An X-ray tube and its collimator, 37 kg with accessories, rest on a horizontal steel plate that must be held from an upright back plate. The two plates do not touch: there is a 21 mm gap between them. Measured from the back plate's front face and the tube plate's top, the tube's axis is 441 mm forward and 90 mm up. The back plate reaches 180 mm up. The tube plate itself weighs 11 kg, with its centre of mass 330 mm forward. High-voltage connectors occupy the space more than 140 mm to either side of the centre plane, and their cables cross 110 mm up, 186 mm forward. The tube's body begins 359 mm forward. The head turns right round, so gravity comes from any side. Two of the members that join these plates go into each of 150 heads a year.

These members are the only link across the gap, so they need depth at the back plate and little elsewhere. Each is a 10 mm plate of S235, laser-cut and welded along both edges.

The load's moment at the back is 37 × 9.81 × 0.441 = 160 Nm, and the tube plate's own is 11 × 9.81 × 0.33 = 36 Nm: 196 Nm in all. Two ribs, each 165 mm high there, see about 2 MPa; the height is for stiffness, since any sag moves the beam. From there the top edge falls through an 80 mm radius to a low tail, 15 mm high at its tip. This leaves the cables' crossing free by a wide margin.

The rib is 341 mm long and ends at least 18 mm short of the tube's body. Placed 125 mm from the centre plane, it clears the connectors by 10 mm. When the head lies on its side, the pair takes the moment as a couple: 196 / 0.25 = 784 N.

CAD program (CadQuery, mm):

```python
"""Cradle rib, centred on x = 0.

y runs to the rear, with the back plate's front face at y = 291; z runs up, with the tube plate's top at z = 2390.
"""

import cadquery as cq

CRADLE_BACK_Y = (291, 306)
TUBE_PLATE_Z = (2378, 2390)

result = (
    cq.Workplane("YZ")
    .polyline([
        (-50, TUBE_PLATE_Z[1]),
        (CRADLE_BACK_Y[0], TUBE_PLATE_Z[1]),
        (CRADLE_BACK_Y[0], 2555),
        (265, 2555),
        (130, 2425),
        (-50, 2405),
    ])
    .close()
    .extrude(5, both=True)
    .edges(cq.selectors.NearestToPointSelector((0, 130, 2425)))
    .fillet(80)
)
```
